Design the metal of a power transistor that carries up to 8 A and takes the chip's heat to a flat, insulated seat behind it. From the fixing screw's axis on that seat, the moulded case runs from 3.6 to 12 below, 10.2 wide and 4.5 deep, and a circuit board 1.6 thick has its top 22.2 below, with three 1.3 holes at 2.54 pitch whose centres lie 2.7 in front of the seat. An insulating neck of 3.6 diameter surrounds the screw, the next transistor stands 11.8 away, and 8,000 are needed a year.

Heat and current both ask for copper, stamped from strip and tinned for soldering.

The tab is 1.3 thick and 10.2 wide, which leaves 1.6 to the next one. Its 3.7 hole clears the neck by 0.05 all round. Below it, a slug of 8 x 7 continues behind the chip, flush with the seat. It is narrower and shorter than the case, so moulding compound holds it at both sides and at the foot. Two small notches lie in the tab's edges.

The leads are 0.5 thick and lie 2.7 in front of the seat, in line with the board's holes. They are 1.3 wide for the first 3 mm, then taper to 0.8, whose diagonal of 0.94 enters a 1.3 hole freely. They end 1.4 below the board. From case to board a lead has about 0.4 milliohm, so 8 A costs under 0.03 W.

As drawn, the frame is four loose pieces: the leads stop at the case's foot, 1.4 below the slug and 1.15 in front of it, so nothing holds them and no current reaches the chip. Before it is made, the middle lead must run on into the case and step back 1.65 to join the slug's foot in one piece, flush with its front, and the outer two must reach 2 into the case, ending in heads 2 wide that anchor them and take the chip's bond wires.

The part in build123d (millimetres):

```python
"""Transistor frame. Tab and leads of a TO-220; the origin is the screw hole on the tab's back."""

from build123d import *

BOARD_T = 1.6
BOARD_Z = 12
BOARD_TOP = BOARD_Z + BOARD_T
TAIL = 3  # leads end this far below the board's top
FET_Z = 35.8
FET_W = 10.2
FET_CASE_TOP = -3.6
FET_CASE_H = 8.4
TAB_T, TAB_TOP, TAB_HOLE, TAB_NOTCH, TAB_SLUG = 1.3, 3.1, 3.7, (0.8, 1.8), (8, 7)
INCH_PITCH = 2.54
FET_LEAD_W = 0.8
FET_LEAD_T = 0.5
FET_LEAD_OFF = 2.7
FET_SHOULDER_W, FET_SHOULDER_H, FET_SHOULDER_TAPER = 1.3, 4, 1


def row(count, pitch):
    return [(k - (count - 1) / 2) * pitch for k in range(count)]


foot, shoulder, shank = FET_CASE_TOP - FET_CASE_H, FET_SHOULDER_W / 2, FET_LEAD_W / 2
flank = [(shoulder, 0), (shoulder, FET_SHOULDER_TAPER - FET_SHOULDER_H), (shank, -FET_SHOULDER_H), (shank, BOARD_TOP - TAIL - FET_Z - foot)]
with BuildPart() as frame:
    with BuildSketch(Plane.XZ):
        with Locations((0, FET_CASE_TOP)):
            Rectangle(FET_W, TAB_TOP - FET_CASE_TOP, align=(Align.CENTER, Align.MIN))
            Rectangle(*TAB_SLUG, align=(Align.CENTER, Align.MAX))
        with GridLocations(FET_W, 0, 2, 1):
            Rectangle(*TAB_NOTCH, mode=Mode.SUBTRACT)
        Circle(TAB_HOLE / 2, mode=Mode.SUBTRACT)
    extrude(amount=TAB_T)
    with BuildSketch(Plane.XZ.offset(FET_LEAD_OFF)):
        with Locations(*[(x, foot) for x in row(3, INCH_PITCH)]):
            Polygon(*flank[::-1], *[(-x, z) for x, z in flank], align=None)
    extrude(amount=FET_LEAD_T / 2, both=True)

result = frame.part
```
